A lathe's guide roller steadies the second box of a telescopic way cover through this bracket, which stands on the level roof of that box, a stainless sheet 1.5 mm thick. From the roof's far top edge, the roller's M8 stud lies 7 mm further out and 15 mm up, its axis level and square to the travel, and it loads the bracket with 35 N vertically. Closed, the wiper of the next larger box stops 21 mm behind the front edge of this roof and can overrun by 2.5 mm, so the bracket must fit in what remains; coolant and chips reach it, and 60 are needed a year.

The free strip is 21 − 2.5 = 18.5 mm, so the bracket is 18 mm wide. It is an L of 3 mm stainless 304, laser cut and folded once, with a foot that laps 16 mm onto the roof for welding.

The stud stands 7 mm outside the roof's edge. The foot bends there with 35 × 7 = 245 N mm, and 18 × 3² / 6 = 27 mm³ gives 9 MPa. The thin roof below is the weaker part, so the tab must not serve as a handle.

The upright leg rises 26 mm above the roof and has a 9 mm clearance hole. The hole's edge comes within 3.5 mm of the bend, so it is drilled after folding, or it would be drawn oval. The two top corners are rounded to 2 mm.

The model, in CadQuery:

```python
"""Upper tab of box 2, which lies one STEP inside box 1, the largest.

X runs along the travel from the middle of the tab, Y outward, Z up.
Y and Z start at the near end of box 1's sloping deck, so the far top edge of box 2's roof lies at Y 425.04, Z 246.
"""

from math import cos, radians, sin
import cadquery as cq

STEP = 4
SHEET, SLOPE = 1.5, 30
DECK = 358
RISER = 71
ROOF = 116
BEND_R = 4  # inside radius
EDGE_R = 2  # on corners that a hand meets
RISER_Y = DECK * cos(radians(SLOPE))
ROOF_Z = DECK * sin(radians(SLOPE)) + RISER
UPSTAND_Y = RISER_Y + ROOF
TAB_W, TAB_T = 18, 3
TAB_HOLE = 9  # ISO 273 clearance for M8
UPPER_Y, UPPER_TOP, UPPER_HOLE_Z, UPPER_LAP = 432, 272, 261, 16

k = 2

near = STEP * (k - 1)
start = UPSTAND_Y + 2 * SHEET - near - UPPER_LAP  # free end of the lap
seat = ROOF_Z - near  # the lap lies on the roof of the box
inner, outer = UPPER_Y - TAB_T / 2, UPPER_Y + TAB_T / 2  # faces of the upright

tab = (
    cq.Workplane("YZ")
    .polyline([
        (start, seat),
        (outer, seat),
        (outer, UPPER_TOP),
        (inner, UPPER_TOP),
        (inner, seat + TAB_T),
        (start, seat + TAB_T),
    ])
    .close()
    .extrude(TAB_W / 2, both=True)
)

# the bend
tab = tab.edges(cq.selectors.NearestToPointSelector((0, inner, seat + TAB_T))).fillet(BEND_R)
tab = tab.edges(cq.selectors.NearestToPointSelector((0, outer, seat))).fillet(BEND_R + TAB_T)

# the top corners
tab = tab.edges("|Y").edges(">Z").fillet(EDGE_R)

hole = (
    cq.Workplane("XZ", origin=(0, UPPER_Y, UPPER_HOLE_Z))
    .circle(TAB_HOLE / 2)
    .extrude(TAB_T, both=True)
)

result = tab.cut(hole)
```
